A needle thrust bearing lies round the horn of the servo that turns a desktop arm. The servo's top isn't flat, and this piece gives the bearing's lower washer an even support.

Datum: the horn's axis, on the case's top face.
- Horn: 22 mm across, turning.
- A raised face, 20 mm wide and 1.5 mm high, runs from the horn toward the tail. The washer rests on it too.
- Support for this piece: the case, 24 mm wide, ends 11.5 mm behind the axis, away from the tail, with 4.5 mm corner radii; flanges 32 mm wide start 2.5 mm in front, toward the tail.
- Washer: 22.25 × 42.9 mm, 1.56 mm thick. The needles press between 13.3 and 19.3 mm from the axis.
- Up to 75 N presses on one side.
- The arm's turret, screwed to the horn, nips the bearing from above by 0 to 0.05 mm.
- It must not turn with the bearing. 1,000 a year, indoors.

The washer must lie level across this piece and the servo's raised face, so the thickness is settled at 1.5 mm. That is a stock sheet size, and a laser cuts the part complete from aluminium 5052-H32. Tumbling takes off the burrs that would tilt the washer, and anodising finishes it.

The shape is a C. Its outside is 40 mm across, so it reaches past the needles' outer ends at 38.6 mm. The 22.6 mm bore clears the turning horn by 0.3 mm all round.

The open side is 20.6 mm wide and fits round the 20 mm raised face. That face keys the seat against turning, so it needs no screws; the bearing above traps it.

Between the flanges and the case's rear corners the seat spans open gaps. Metal is the choice there, as a plastic ring of this thickness would give more under a 75 N load on one side.

When that load comes at the back, the needles press 1.8 to 7.8 mm past the case's end, and 75 N × 4.8 mm, or 360 N mm, works to tip the seat about that edge. Its front can't lift, because the turret is screwed to the horn and closes the bearing from above. The front needles, 27.8 mm from the edge, hold it down with 13 N, which the horn carries on top of the 75 N.

The model, in FreeCAD:

```python
"""Race seat. Lies level with the base servo's raised face, which keys it, and bridges from the flanges to the case's rear corners under the needles"""

import math

import FreeCAD as App
import Part
from FreeCAD import Vector

FACE_PAD_W = 20
FACE_PAD_H = 1.5
HORN_D = 22
HORN_PLAY = 0.3
SEAT_D = 40  # reaches past the needles' outer ends
FILLET_R = 1

outer_r = SEAT_D / 2
inner_r = HORN_D / 2 + HORN_PLAY
slot_x = FACE_PAD_W / 2 + HORN_PLAY
inner_y = -math.sqrt(inner_r**2 - slot_x**2)

# Centre of the corner fillet, tangent to the slot's side and the outer circle
fillet_x = slot_x + FILLET_R
fillet_y = -math.sqrt((outer_r - FILLET_R)**2 - fillet_x**2)
scale = outer_r / (outer_r - FILLET_R)
rim_x = fillet_x * scale
rim_y = fillet_y * scale

outline = Part.Wire([
    Part.Arc(Vector(rim_x, rim_y, 0), Vector(0, outer_r, 0), Vector(-rim_x, rim_y, 0)).toShape(),
    Part.Arc(Vector(-rim_x, rim_y, 0), Vector(-fillet_x, fillet_y - FILLET_R, 0), Vector(-slot_x, fillet_y, 0)).toShape(),
    Part.LineSegment(Vector(-slot_x, fillet_y, 0), Vector(-slot_x, inner_y, 0)).toShape(),
    Part.Arc(Vector(-slot_x, inner_y, 0), Vector(0, inner_r, 0), Vector(slot_x, inner_y, 0)).toShape(),
    Part.LineSegment(Vector(slot_x, inner_y, 0), Vector(slot_x, fillet_y, 0)).toShape(),
    Part.Arc(Vector(slot_x, fillet_y, 0), Vector(fillet_x, fillet_y - FILLET_R, 0), Vector(rim_x, rim_y, 0)).toShape(),
])
seat = Part.Face(outline).extrude(Vector(0, 0, FACE_PAD_H))

result = seat
Part.show(result)
```
